This is the backbone of an upright pick-and-place unit: it carries a pneumatic slide on its front and a vacuum generator on its back, and stands on a foot. Measure from the free end (y = 0) and the slide's screw line (x = 0). The slide's underside spans x = -39.5 to 26.5, y = 0 to 179, and has M5 threads at y = 15, 72 and 102, with 7 mm centring sleeves at the first and last. The generator has two screw holes at y = 43, x = -24 and 1. The slide's stops reach y = 228, and a fitter needs 30 mm behind them for a key. The foot closes the far end with two M8 screws, 42 mm apart, and two 5 mm dowels, 16 mm apart. A junction box needs M3 threads at y = 190, x = -34.5 and 21.5; cable ties need one M4 on each side. Stopping loads reach 4.3 N m. Weight counts. 200 a year, dry hall.

The slide's width and the key room settle the outline: 66 mm wide and 259 mm long. I mill it from 6061 bar and anodise it. The thickness of 18 mm comes from the end face, where M8 threads need metal round them: 5 mm remains on each side. Bending hardly matters: behind the slide, where the post is solid, 4.3 N m on a section modulus of 66 x 18²/6 = 3,564 mm³ is 1.2 MPa.

So there is weight to take out. Two pockets, 12 mm deep, lie under the slide, which covers them, and save about 140 g. They leave a 6 mm floor and a 15.5 mm web along x = 0, where the slide screws pass. The post is weakest between the last slide screw and the pockets' end at y = 148, where nothing ties the slide to it: the section modulus there is about 1,730 mm³, and 4.3 N m makes 2.5 MPa, which is still very little. Those screws enter from behind and their heads sink 6 mm, so the generator can lie flat over them. The generator's M5 threads go right through, just ahead of the wider pocket.

The part in FreeCAD (millimetres):

```python
"""Post."""

import math
import FreeCAD as App
import Part
from FreeCAD import Vector

PITCH = {3: 0.5, 4: 0.7, 5: 0.8, 6: 1.0, 8: 1.25}
CLEAR = {3: 3.4, 4: 4.5, 5: 5.5, 8: 9.0}
COUNTERBORE = {3: 6.0, 4: 7.8, 5: 9.4, 8: 14.5}
SLEEVE = {7: (5.3, 3.0), 5: (3.2, 2.4)}  # centring sleeves by outside diameter: bore, length
DRILL_POINT, JIG_POINT = 140, 118  # carbide drills on mill and lathe, steel drills in a jig
LEFT = -39.5
RIGHT = 26.5
BODY_SCREWS = [15.0, 72.0, 102.0]
POST_L = 259.0
POST_T = 18.0
POST_X = (LEFT + RIGHT) / 2
FOOT_SCREW = 21.0
FOOT_DOWEL = 8.0
TIE_Y = 203.0
POST_POCKETS, POST_POCKET_DEPTH = [(-21.0, 101.0, 26.0, 94.0), (14.5, 78.0, 14.0, 140.0)], 12.0  # under the slide, to save weight: x, y, width, length
BOX_AT = (POST_X, 195.0)
BOX_SCREW = (28.0, -5.0)
GEN_Y = 2.0
GEN_SCREWS = [(-24.0, 41.0), (1.0, 41.0)]
SIDES = {"+X": Vector(1, 0, 0), "-X": Vector(-1, 0, 0), "+Y": Vector(0, 1, 0), "+Z": Vector(0, 0, 1), "-Z": Vector(0, 0, -1)}


def on_z(z, points):
    return [(x, y, z) for x, y in points]


def drilled(d, depth):
    return [("drill", d, depth)]


def tapped(d, depth, on_to=None):
    pitch = PITCH[d]
    return [("drill", round(d - pitch, 1), on_to or depth + 3 * pitch), ("tap", d, depth)]


def tapped_through(d, wall):
    return tapped(d, wall + 2 * PITCH[d], on_to=wall + 0.5)


def sunk(d, depth):
    return [("flat", d, depth)]


def for_screw(d, wall, sink=0):
    return drilled(CLEAR[d], wall + 0.5) + (sunk(COUNTERBORE[d], sink) if sink else [])


def seat(d, depth):
    return [("seat", d, depth)]


def sleeve_seat(d=7):
    return seat(d, SLEEVE[d][1] / 2 + 0.1)


def reamed(d, depth):
    return [("drill", round(d - 0.14, 1), depth + 1), ("ream", d, depth)]


def cut_holes(piece, table):
    """Sinks a table of holes into the piece."""
    for name, side, points, cuts, angle in table:
        inward = SIDES[side] * -1
        for point in points:
            start = Vector(*point)
            for kind, d, depth in cuts:
                r = d / 2
                piece = piece.cut(Part.makeCylinder(r, depth, start, inward))
                if kind == "drill":
                    tip = r / math.tan(math.radians(angle / 2))
                    piece = piece.cut(Part.makeCone(r, 0, tip, start + inward * depth, inward))
    return piece


def rounded_box(x, y, w, length, depth, r):
    box = Part.makeBox(w, length, depth, Vector(x - w / 2, y - length / 2, -depth))
    return box.makeFillet(r, [e for e in box.Edges if e.BoundBox.ZLength > depth / 2])


BOX_SCREWS = [(BOX_AT[0] + s * BOX_SCREW[0], BOX_AT[1] + BOX_SCREW[1]) for s in (-1, 1)]
BODY_SLEEVES, POST_SINK = [BODY_SCREWS[0], BODY_SCREWS[-1]], 6.0
# name, side, points, cuts, drill point angle
POST_HOLES = [
    ("slide screws", "-Z", [(0, y, -POST_T) for y in BODY_SCREWS], for_screw(5, POST_T, POST_SINK), DRILL_POINT),
    ("generator screws", "-Z", [(x, GEN_Y + y, -POST_T) for x, y in GEN_SCREWS], tapped_through(5, POST_T), DRILL_POINT),
    ("slide sleeves", "+Z", [(0, y, 0) for y in BODY_SLEEVES], sleeve_seat(), DRILL_POINT),
    ("junction box screws", "+Z", on_z(0, BOX_SCREWS), tapped(3, 8.5), DRILL_POINT),
    ("foot screws", "+Y", [(POST_X + s * FOOT_SCREW, POST_L, -POST_T / 2) for s in (-1, 1)], tapped(8, 18), JIG_POINT),
    ("foot dowels", "+Y", [(POST_X + s * FOOT_DOWEL, POST_L, -POST_T / 2) for s in (-1, 1)], reamed(4.98, 9), JIG_POINT),
    ("left tie mount", "-X", [(LEFT, TIE_Y, -POST_T / 2)], tapped(4, 8), JIG_POINT),
    ("right tie mount", "+X", [(RIGHT, TIE_Y, -POST_T / 2)], tapped(4, 8), JIG_POINT),
]


def post_pockets():
    return [rounded_box(x, y, w, length, POST_POCKET_DEPTH, 6.5) for x, y, w, length in POST_POCKETS]


post = Part.makeBox(RIGHT - LEFT, POST_L, POST_T, Vector(LEFT, 0, -POST_T))
for pocket in post_pockets():
    post = post.cut(pocket)
post = cut_holes(post, POST_HOLES)

result = post.removeSplitter()
Part.show(result)
```
